A hobby servo hangs behind a base plate on four of these spacers, so we use 8,000 a year. Datum is the rear face of the base plate.

The servo's plastic lugs must sit with their front face 7.75 mm behind the datum. They are 2.5 mm thick, with 4.5 mm holes at 49 by 10 mm centres. An M3 screw comes through a 3.2 mm hole in the plate, through spacer and lug, into a thread behind the lug. The end of the servo case is 4.15 mm from the line of the holes.

The servo's boss already fixes its shaft, but nothing else stops the case turning about it. The lug holes are far too loose on an M3 screw to do that. At stall the torque is 1.08 N·m, about 22 N on each pair of lug holes. The lugs must be clamped firmly, and the fitter should not have to align the servo by eye.

The loose lug hole is the real problem here; the spacing is simple. I give the spacer a spigot of 4.3 mm, which fills the 4.5 mm hole to within 0.2 mm. With the screws through plate and spacers, this sets the case's angle. The spigot is 2.3 mm long in a 2.5 mm lug, so the thread behind clamps plastic and does not land on the spigot.

The body is 7.75 mm long and 7 mm across. That clears the servo case by 0.65 mm and leaves a shoulder for the lug to rest on.

A 3.2 mm bore passes the screw, with a countersink at the plate end to guide it. The wall of the spigot is then 0.55 mm, enough for a share of 22 N. Both diameters and the shoulder are turned from 6061-T6 bar, which is light and cuts cleanly.

The model, in FreeCAD:

```python
"""Standoff."""

import FreeCAD as App
import Part
from FreeCAD import Vector

T = 2  # every plate
CLEAR_D = 3.2
END_PLAY = 0.1
LEAD_IN, PRESS_LEAD = 0.3, 0.15  # the spigot's end tapers by the second over the first
BUSH_NOSE = 0.8
PLATE_GAP = BUSH_NOSE + END_PLAY / 2
LAYER = PLATE_GAP + T
LINK_Y = -PLATE_GAP
FINGER_Y = LINK_Y - LAYER
CRANK_Y = FINGER_Y - LAYER
SERVO_H = 42.9
LUG_H = 26.6
LUG_T = 2.5
LUG_HOLE = 4.5
SPLINE_L = 3.5
HORN_H = 6
SERVO_Y = CRANK_Y + HORN_H - SPLINE_L + SERVO_H
LUG_REAR = SERVO_Y - LUG_H
STANDOFF_D, STANDOFF_H = 7, LUG_REAR - LUG_T - T
SPIGOT_D, SPIGOT_H = LUG_HOLE - 0.2, LUG_T - 0.2  # in the lug's hole: it clocks the servo


def taper_end(radius, top):
    """The lead-in of the loose spigot, on the top of a round body."""
    return Part.makeCone(radius, radius - PRESS_LEAD, LEAD_IN, Vector(0, 0, top - LEAD_IN))


height = STANDOFF_H + SPIGOT_H
standoff = Part.makeCylinder(STANDOFF_D / 2, STANDOFF_H)
spigot = Part.makeCylinder(SPIGOT_D / 2, height - LEAD_IN)
standoff = standoff.multiFuse([spigot, taper_end(SPIGOT_D / 2, height)]).removeSplitter()

bore = Part.makeCylinder(CLEAR_D / 2, height + 2, Vector(0, 0, -1))
countersink = Part.makeCone(CLEAR_D / 2 + LEAD_IN, CLEAR_D / 2, LEAD_IN)
standoff = standoff.cut(bore).cut(countersink)

result = standoff
Part.show(result)
```
